- Grips a robot's cable harness where it enters the base, so that twist from the turning joint never reaches the connectors.
- The harness is a tied bundle 40 mm across. Its axis runs level, 26 mm above a flat steel floor sheet.
- A steel saddle closes over it. With the saddle screwed down, the space inside is 52 mm wide and 51 mm high above the floor, and the saddle is 24 mm long along the harness.
- Beyond the clamp, about a metre of harness takes up 180 degrees of twist each way, all day long.
- The harness is already in place when the clamp is fitted, so nothing can be threaded over its end.
- Some grease and die-spray mist get in.
- 300 a year.

The grip has to be firm but soft on the leads, so this is a rubber block. I choose NBR because it stands grease. It is cut by water jet from 20 mm sheet, as the outline is the same all the way through. A laser would char rubber this thick.

The block is 52 mm square and 20 mm long, which keeps it within the 24 mm saddle. Its bore is 38 mm, 2 mm less than the bundle, so it grips all round. A 1 mm slit from the bore to one side lets it open over a harness that is already in place. The saddle leaves 51 mm of height for a 52 mm block, and that 1 mm of squeeze closes the slit. The top is bonded to the saddle, because a block that is only clamped could creep out as the harness twists to and fro.

CAD program (CadQuery, mm):

```python
"""Harness liner. A slit rubber block, 2 smaller in the bore than the bundle, which the saddle squeezes shut. Its top is bonded to the saddle, so that it cannot creep out. It is drawn with z along the harness and y up, from the axis of the bore; the floor is at y = -26."""

import cadquery as cq

HARNESS = 40
LINER = (52, 20)
SQUEEZE = 1

half = LINER[0] / 2
block = (
    cq.Workplane("XY")
    .rect(LINER[0], LINER[0])
    .extrude(LINER[1])
    .edges("|Z")
    .fillet(4)
)
bore = cq.Workplane("XY").circle((HARNESS - 2) / 2).extrude(LINER[1])
slit = cq.Workplane("XY").box(half + 1, SQUEEZE, LINER[1], centered=(False, True, False))

result = block.cut(bore).cut(slit)
```
